This is the grip on one side of self-locking hose pliers, and it also houses the lock's release lever. Dimensions run from the tool's main pivot, X towards the jaws, Y towards the palm, Z = 0 at mid-thickness.

- Fits over an arm tail 4 mm thick and 14.5 mm wide, held by 4.8 mm rivets at (−29.2, 15.0) and (−45.1, 19.2).
- Carries the lever's pin at (−85, 28): a 5 mm shoulder entering from +Z, with a 4 mm end.
- The lever is 9.6 mm wide and passes out on the palm side. There, at about Y = 35, its travel must end at X = −92.8 and X = −81.3.
- A spring hook at X = −73 fills Z = −5 to 5 inside.
- The side facing the other handle stays open for the lock.
- Loads: 250 N from the hand at X = −140; 540 N at the lever pin.
- Must not slip in an oily hand or end beyond X = −180.
- 50,000 a year.

A channel open on one side takes the arm, the lever and the spring, and 50,000 a year pays for its press die. It is 1.5 mm S355, tough enough for the load and soft enough to draw.

The neck is 7.5 mm wide, which slips over the 4 mm tail and is drawn tight by the rivets. The grip is 14 mm wide, 11 mm inside, so the lever and the hook both clear. The flare is finished at X = −73, where the hook needs the full width.

Behind the rear rivet the channel is about 17 mm deep. The hand's 24 N·m there gives about 150 MPa, against a yield of 355 MPa.

A 10 mm wide opening in the back lets the lever out, and its two ends are the stops. The holes are pierced after forming, 5.1 mm on the head side and 4.1 mm opposite. Thirty-three coined cross grooves give grip, and nickel-chrome plating resists the oil and damp of a workshop.

CAD program (CadQuery, mm):

```python
"""Pawl handle."""

import math
import cadquery as cq

sheet = 1.5  # thickness of the handle's steel
rivet_play = 0.1  # holes of fixed joints
groove_w, groove_depth = 0.5, 0.15
arm_t = 4
tail_angle, tail_w = 14.5, 14.5
tail_rivets = (32, 48.5)
handle_mouth, handle_end = 26.5, -159.5
handle_back, handle_bows = [(-170, 25.4), (-153, 26.5), (-119, 35.3), (-71, 35.8), (-8, 20.1)], (40, 160, 100)
flare_steps = 6
handle_depth = 33
handle_edge = [(-45, 11.6), (-68, 16.8), (-82, 18.6), (-105, 19), (-130, 17.8), (-151, 17)]
mouth_low, mouth_r, tip_y, tip_r = 0.8, 2, 25, 14
neck_w, neck_r = arm_t + 0.5 + 2 * sheet, 3.7  # slips over the tail; the rivets draw it tight
grip_w, grip_r = 14, 4.5
pawl_flare = (-73, -52)
grip_grooves, grip_pitch, grip_first = 33, 2.15, -88.5
slot_from, slot_to, slot_w = -92.8, -81.3, 10  # its ends stop the pawl
slot_radii = (2, 0.5)
pawl_at = (-85, 28)
handle_rivet_d = 4.8
pawl_rivet_shoulder_d, pawl_rivet_tail_d = 5, 4
tail_frame = cq.Location((0, 0, 0), (0, 0, 1), -tail_angle)


def tail_point(s, v):
    """A point of the tail, s back from the origin and v up."""
    return (tail_frame * cq.Location((-s, v, 0))).toTuple()[0][:2]


tail_holes = [tail_point(s, tail_w / 2) for s in tail_rivets]


def bow(before, corner, after, r):
    """Start, centre and end of the arc that rounds a corner."""
    p = cq.Vector(corner)
    a = (cq.Vector(before) - p).normalized()
    b = (cq.Vector(after) - p).normalized()
    half = a.getAngle(b) / 2
    reach = r / math.tan(half)
    return p + a * reach, p + (a + b).normalized() * (r / math.sin(half)), p + b * reach


def back_height(x):
    """Height of the handle's back along the flare: the last bow, then the last line."""
    r = handle_bows[-1]
    _, centre, end = bow(*handle_back[-3:], r)
    if x < end.x:
        return centre.y + math.sqrt(r**2 - (x - centre.x) ** 2)
    last_x, last_y = handle_back[-1]
    return end.y + (x - end.x) * (last_y - end.y) / (last_x - end.x)


def u_section(back, facing, width, r, depth, inset):
    """A filled U that hangs from a point on its back, inset from its outer skin."""
    half, corner = width / 2 - inset, r - inset
    return (
        cq.Workplane(cq.Plane(origin=back, xDir=(0, 0, -1), normal=facing))
        .moveTo(-half, -inset - depth)
        .lineTo(half, -inset - depth)
        .lineTo(half, -inset - corner)
        .tangentArcPoint((-corner, corner))
        .lineTo(-half + corner, -inset)
        .tangentArcPoint((-corner, -corner))
        .close()
    )


def swept_u(points, bows, width, r, depth, inset):
    """A filled U swept along a back of lines and bows."""
    back = cq.Workplane("XY").moveTo(*points[0])
    for before, corner, after, bow_r in zip(points, points[1:], points[2:], bows):
        start, _, end = bow(before, corner, after, bow_r)
        back = back.lineTo(start.x, start.y).tangentArcPoint(end, relative=False)
    back = back.lineTo(*points[-1]).wire().val()
    first = cq.Vector(points[0])
    section = u_section(first, cq.Vector(points[1]) - first, width, r, depth, inset)
    return section.sweep(back, transition="transformed")


def handle_form(flare, inset):
    """The filled channel of a handle: grip, flare and neck."""
    grip = swept_u(handle_back, handle_bows, grip_w, grip_r, handle_depth, inset).intersect(
        cq.Workplane("YZ", origin=(flare[0], 0, 0)).rect(200, 200).extrude(-200)
    )
    neck = swept_u(handle_back, handle_bows, neck_w, neck_r, handle_depth, inset).intersect(
        cq.Workplane("YZ", origin=(flare[1], 0, 0)).rect(200, 200).extrude(200)
    )
    sections = []
    for k in range(1, flare_steps):
        u = k / flare_steps
        x, f = flare[0] + u * (flare[1] - flare[0]), u * u * (3 - 2 * u)
        section = u_section(
            (x, back_height(x), 0),
            (1, 0, 0),
            grip_w + f * (neck_w - grip_w),
            grip_r + f * (neck_r - grip_r),
            handle_depth,
            inset,
        )
        sections.append(section.val())
    grip_end = grip.faces(">X").val().outerWire()
    neck_end = neck.faces("<X").val().outerWire()
    loft = cq.Solid.makeLoft([grip_end, *sections, neck_end])
    return cq.Workplane(obj=loft).union(grip).union(neck)


def edge_rounding(edge, end, start, stop, r):
    """The arc between an end (0 or 1) of a curved edge and the line from start to stop.

    The outline runs clockwise. Gives the arc's place along the edge, its middle and its point on the line.
    """
    start = cq.Vector(start)
    along = (cq.Vector(stop) - start).normalized()
    inward = cq.Vector(along.y, -along.x, 0)
    outer, inner = end, 0.5
    for _ in range(50):
        at = (outer + inner) / 2
        tangent = edge.tangentAt(at)
        normal = cq.Vector(tangent.y, -tangent.x, 0)
        centre = edge.positionAt(at) + normal * r
        if (centre - start).dot(inward) < r:
            outer = at
        else:
            inner = at
    return at, centre - (normal + inward).normalized() * r, centre - inward * r


def handle_outline():
    low, high = [tail_point(handle_mouth, v) for v in (mouth_low, handle_depth)]
    tip = (handle_end, tip_y)
    edge = cq.Edge.makeSpline([cq.Vector(p) for p in (low, *handle_edge)])
    mouth_at, mouth_mid, mouth_end = edge_rounding(edge, 0, high, low, mouth_r)
    tip_at, tip_mid, tip_end = edge_rounding(edge, 1, handle_edge[-1], tip, tip_r)
    edge = edge.trim(edge.paramAt(mouth_at), edge.paramAt(tip_at))
    lines = cq.Wire.makePolygon(
        [tip_end, cq.Vector(tip), cq.Vector(handle_end, high[1], 0), cq.Vector(high), mouth_end]
    )
    return cq.Wire.assembleEdges(
        [
            edge,
            cq.Edge.makeThreePointArc(edge.endPoint(), tip_mid, tip_end),
            *lines.Edges(),
            cq.Edge.makeThreePointArc(mouth_end, mouth_mid, edge.startPoint()),
        ]
    )


def handle_grooves():
    """The cross grooves that the die coins round the grip."""
    floor = swept_u(handle_back, handle_bows, grip_w, grip_r, handle_depth, groove_depth)
    return (
        cq.Workplane("XY")
        .pushPoints([(grip_first - k * grip_pitch, tip_y) for k in range(grip_grooves)])
        .box(groove_w, 2 * grip_w, 2 * grip_w)
        .cut(floor)
    )


rivet_holes = (
    cq.Workplane("XY")
    .pushPoints(tail_holes)
    .circle((handle_rivet_d + rivet_play) / 2)
    .extrude(grip_w, both=True)
)
pawl_hole = (
    cq.Workplane("XY")
    .moveTo(*pawl_at)
    .circle((pawl_rivet_tail_d + rivet_play) / 2)
    .extrude(grip_w, both=True)
)
pawl_shoulder_hole = (
    cq.Workplane("XY")
    .moveTo(*pawl_at)
    .circle((pawl_rivet_shoulder_d + rivet_play) / 2)
    .extrude(grip_w)
)

channel = (
    cq.Workplane("XY")
    .add(handle_outline())
    .toPending()
    .extrude(grip_w, both=True)
    .cut(rivet_holes)
    .cut(pawl_hole)
    .cut(pawl_shoulder_hole)
    .intersect(handle_form(pawl_flare, 0))
    .cut(handle_form(pawl_flare, sheet))
    .cut(handle_grooves())
)

slot = (
    cq.Workplane("XZ", origin=((slot_from + slot_to) / 2, pawl_at[1], 0))
    .rect(slot_to - slot_from, slot_w)
    .extrude(-grip_w)
    .edges("|Y and <X")
    .fillet(slot_radii[0])
    .edges("|Y and >X")
    .fillet(slot_radii[1])
)

result = channel.cut(slot)
```
